A glass encoder disc, 32 mm across, 1 mm thick and with an 8 mm bore, must be carried on the rear end of a motor shaft at up to 5000 rpm. Taking the shaft's end face as zero and rearward as positive, the shaft is 7.98 mm thick for the last 4 mm and has an M3 thread 6.5 mm deep in its end, with a 60° centre bevel 4 mm across at its mouth. A shim of about 0.5 mm lies on that face to adjust the height. The disc's front face belongs at 2.4 mm. It is bonded on last, after being centred under a microscope on the turning shaft, and adhesive must not lift it. A fixed board with a 9 mm hole lies at 5 to 6.2 mm, a fixed ring 17.8 mm wide surrounds the shaft's end, and a cover closes the space at 11.5 mm. 100,000 a year.

The disc needs a true, flat seat, so the hub is turned, from 6061 bar. Neck and disc seat are cut in one hold.

An 8 mm bore, 4 mm deep, slips over the shaft and bottoms on the shim, which alone sets the height. The 0.02 mm of play does no harm, because the disc is centred afterwards. The seat is 14 mm across and lies 1.9 mm behind the bore's floor. The 7.8 mm neck leaves the disc 0.1 mm all round for centring and clears the board by 0.6 mm.

An M3 × 12 screw through the neck reaches 4.2 mm into the shaft, where the centre bevel leaves it about 3.3 mm of thread. Tightening it would turn the hub, so the neck's end has two flats, 6 mm apart, for a spanner. At 1 kN of screw tension the neck sees 1000 / 32.6 = 31 MPa there.

A ring groove 0.3 mm deep with two radial vents takes surplus adhesive, so that the disc lies on metal.

The model, in CadQuery:

```python
"""Encoder hub. Bottoms on the shim at the shaft's end. Its neck stands through the board, and has two flats by which it is held while its screw is tightened.
The ring groove and the two radial vents take the disc's surplus adhesive.
z = 0 is the hub's front end, 3.5 before the shaft's end face, and z runs rearward. SHAFT_END, HUB_END and the constants that end in _Z
count from the motor's mounting face, 105 before the shaft's end face."""

import cadquery as cq

M3_CLEAR = 3.4
STUB_D = 8
SHAFT_END = 105
HUB_Z, HUB_END, HUB_D, HUB_NECK_D, HUB_CHAMFER = 101.5, 112.8, 14, 7.8, 0.3
HUB_FLATS = 6
HUB_FLATS_L = 1.8
HUB_GROOVE_R, HUB_GROOVE_W, HUB_GROOVE_DEPTH = 5.5, 1.5, 0.3
DISC_BORE = 8
DISC_T = 1
DISC_GAP = 0.3
SHIM_T = 0.5
MASK_T = 0.4
RECEIVER_T = 0.9
BOARD_Z = 110
DISC_Z, HUB_FLOOR_Z = BOARD_Z - RECEIVER_T - MASK_T - DISC_GAP - DISC_T, SHAFT_END + SHIM_T


seat, floor, end, neck_r, c = DISC_Z - HUB_Z, HUB_FLOOR_Z - HUB_Z, HUB_END - HUB_Z, HUB_NECK_D / 2, HUB_CHAMFER
hub = (
    cq.Workplane("XZ")
    .polyline([
        (STUB_D / 2 + c, 0), (HUB_D / 2 - c, 0), (HUB_D / 2, c), (HUB_D / 2, seat), (neck_r, seat), (neck_r, end - c),
        (neck_r - c, end), (M3_CLEAR / 2, end), (M3_CLEAR / 2, floor), (STUB_D / 2, floor), (STUB_D / 2, c)])
    .close()
    .revolve(360, (0, 0, 0), (0, 1, 0))
)
hub = (
    hub.copyWorkplane(cq.Workplane("XY", origin=(0, 0, end)))
    .pushPoints([(0, (HUB_FLATS + HUB_D) / 2), (0, -(HUB_FLATS + HUB_D) / 2)])
    .rect(HUB_D, HUB_D)
    .cutBlind(-HUB_FLATS_L)
)
hub = (
    hub.copyWorkplane(cq.Workplane("XY", origin=(0, 0, seat)))
    .circle(HUB_GROOVE_R + HUB_GROOVE_W / 2)
    .circle(HUB_GROOVE_R - HUB_GROOVE_W / 2)
    .cutBlind(-HUB_GROOVE_DEPTH)
    .copyWorkplane(cq.Workplane("XY", origin=(0, 0, seat)))
    .pushPoints([(HUB_D / 2, 0), (-HUB_D / 2, 0)])
    .slot2D(HUB_D - DISC_BORE, HUB_GROOVE_W)
    .cutBlind(-HUB_GROOVE_DEPTH)
)

result = hub
```
